In each leg of a toy robot a hidden link runs inside the hollow thigh and keeps the foot level as the leg swings 12° either way. From its upper pivot, a 3 mm steel rod, the lower pivot lies 52 mm down and 2 mm back, on a 3 mm steel pin between bosses 17.6 mm apart. Near the top, the thigh's body-side wall, from 5.3 to 7 mm off the link's middle plane, has an arc slot 5.1 mm wide in which the link must run, and whose ends stop the swing. On the other side a rib of the thigh stands 1.7 mm off that plane, 7 mm below the upper pivot. The thigh's lower mouth is 18 mm wide, and the gap it leaves in front of the knee should look closed. A push on the foot puts up to 240 N in the link, in tension or compression. One design for both legs: 400,000 a year.

Bearing directly on steel without bushes suggests acetal, which slides well and moulds cheaply.

The web is 3 mm thick and 5.4 mm wide at its narrowest: 240 / 16.2 = 15 MPa. Compression matters more. With the rods holding its ends square it buckles at about 4π² x 2,800 x 12.2 / 52² = 500 N, which leaves a factor of 2.1.

At the top a 4.8 mm spigot reaches 6.5 mm from the middle, into the thigh's slot. The web passes the rib with 0.2 mm to spare, so the link can't slide along its rod and leave the slot. There is a spigot on each side, although a leg uses only one, because a symmetrical link fits both legs from one tool.

The lower eye is 17 mm long between the bosses. A skirt of the same width, 1.6 mm thick, stands ahead of it and fills the knee gap. Each bore is cored from both ends and is narrowest in the middle, 3.1 mm, where it bears.

CAD program (CadQuery, mm):

```python
"""Leg link. With the thigh it makes the parallelogram that keeps the sole level; its skirt fills the knee gap.

x = 0 is the link's middle plane, +y is the robot's back and z is up. The origin lies on the floor under the hip,
135 below the upper pivot and 11 behind it.
"""

import math
import cadquery as cq

PIN_DRAFT = 0.8
PIVOT = 0.1
LEAD_IN = 0.3
HIP = (0, 142)
KNEE = (2, 90)
LINK_OFFSET = (-11, -7)
LINK_TOP, LINK_FOOT = [(y + LINK_OFFSET[0], z + LINK_OFFSET[1]) for y, z in (HIP, KNEE)]
LINK_EYE = 6
LINK_WEB = 3
LINK_TOP_W = 8.4
LINK_SKIRT_W = 17
LINK_SPIGOT = (4.8, 6.5)
LINK_SKIRT = [(-15.8, 81.5), (-14.2, 81.5), (-14.2, 99), (-15.8, 99)]
LINK_ROD_D = 3


def slope(angle):
    return math.tan(math.radians(angle))


def turned(at, profile):
    """A solid of revolution about the x direction, from (x, radius)."""
    return cq.Workplane("XY", origin=(0, *at)).polyline(profile).close().revolve(360, (0, 0), (1, 0))


def peg(at, d, h0, h1, draft=0):
    """A round of diameter d at h0 that widens toward h1."""
    return turned(at, [(h0, 0), (h0, d / 2), (h1, d / 2 + abs(h1 - h0) * slope(draft)), (h1, 0)])


def pivot_bore(at, d, mouth):
    """A drafted bore with a lead-in, which turns on wire of diameter d at its narrow end."""
    end_r = (d + PIVOT) / 2
    r = end_r + mouth * slope(PIN_DRAFT)
    return turned(at, [(mouth + LEAD_IN, 0), (mouth + LEAD_IN, r + LEAD_IN), (mouth, r + LEAD_IN),
                       (mouth - LEAD_IN, r), (0, end_r), (0, 0)])


web = [(LINK_TOP[0] + 2.7, LINK_TOP[1]), (LINK_TOP[0] - 2.7, LINK_TOP[1]), (LINK_SKIRT[3][0] + 0.8, LINK_SKIRT[3][1] - 1),
       (LINK_SKIRT[0][0] + 0.8, LINK_FOOT[1] - 1), (LINK_FOOT[0] + 1.2, LINK_FOOT[1] - 1)]
skirt = cq.Workplane("YZ").polyline(LINK_SKIRT).close().extrude(LINK_SKIRT_W / 2, taper=PIN_DRAFT)

# one half of the link, from the middle plane out
half = (
    cq.Workplane("YZ")
    .polyline(web).close()
    .extrude(LINK_WEB / 2)
    .union(peg(LINK_TOP, LINK_EYE, LINK_TOP_W / 2, 0, PIN_DRAFT))
    .union(peg(LINK_FOOT, LINK_EYE, LINK_SKIRT_W / 2, 0, PIN_DRAFT))
    .union(peg(LINK_TOP, *LINK_SPIGOT, LINK_TOP_W / 2 - 1, PIN_DRAFT))
    .union(skirt)
    .cut(pivot_bore(LINK_TOP, LINK_ROD_D, LINK_SPIGOT[1]))
    .cut(pivot_bore(LINK_FOOT, LINK_ROD_D, LINK_SKIRT_W / 2))
)

result = half.union(half.mirror("YZ"))
```
